Ten magnets sit on the laminated core that this sheet builds up, in a servo motor's rotor. The core is 50 mm long, and we build 2,000 a year.

From the shaft's axis:
- The shaft is 22.03 mm in diameter, with a keyway 4.0 mm wide and 1.3 mm deep. The core must stay tight on it.
- The magnets are 11 mm wide and 3 mm thick at the middle, with flat backs. They are bonded on, and their outer faces lie at radius 21.75 mm, under a band.
- They must be spaced evenly without a jig.

Peak torque is 6.4 N m and top speed 4,000 rpm. The rotor may reach 150 °C.

At 0.5 mm a core takes 100 sheets, or 200,000 a year, which pays for a progressive die. M400-50A carries the flux between the magnets. The magnets' backs lie at 21.75 - 3 = 18.75 mm, so the outside has ten flats there, each 11.1 mm wide for an 11 mm magnet. Low ribs between the flats space the magnets. They stop at radius 20.3 mm, well under the band.

The bore is 22 mm, held to -0.055/+0.005, for a press fit on the shaft. A tongue 3.95 mm wide and 1.2 mm high enters the keyway with 0.05 mm of play and lines up the sheets. If the press fit slipped, the tongues would carry 6.4 / 0.0104 = 615 N, about 6 N a sheet.

Five 3.5 mm holes lighten the core by some 18 g. Each lies behind the middle of a magnet, where the flux parts to both sides and the core needs least steel.

The part in OpenSCAD (millimetres):

```openscad
// Rotor lamination.

$fn = 180;

SHEET = 0.5;
POLES = 10;
SLOT_R = 0.4;
// ROTOR_D is over the band, and leaves a gap of 0.5 to the stator all round
ROTOR_D = 44;
BAND_T = 0.25;
MAGNET_T = 3;
MAGNET_W = 11;
ROTOR_RIB_D = 40.6;
MAGNET_SEAT = ROTOR_D / 2 - BAND_T - MAGNET_T;
ROTOR_BORE = 22;
ROTOR_HOLE = 3.5;
ROTOR_HOLE_R = 14.8;
ROTOR_HOLES = 5;
TONGUE_W = 3.95;
TONGUE_H = 1.2;


module rotor_outline() {
    difference() {
        circle(d = ROTOR_RIB_D);
        for (i = [0 : POLES - 1])
            rotate(i * 360 / POLES)
                translate([MAGNET_SEAT + MAGNET_T, 0])
                    square([2 * MAGNET_T, MAGNET_W + 0.1], center = true);
    }
}


module rotor_bore() {
    difference() {
        circle(d = ROTOR_BORE);
        translate([0, ROTOR_BORE / 2])
            offset(r = SLOT_R)
                square([TONGUE_W - 2 * SLOT_R, 2 * TONGUE_H - 2 * SLOT_R], center = true);
    }
}


linear_extrude(height = SHEET)
    difference() {
        rotor_outline();
        rotor_bore();
        for (i = [0 : ROTOR_HOLES - 1])
            rotate(i * 360 / ROTOR_HOLES)
                translate([ROTOR_HOLE_R, 0])
                    circle(d = ROTOR_HOLE);
    }
```
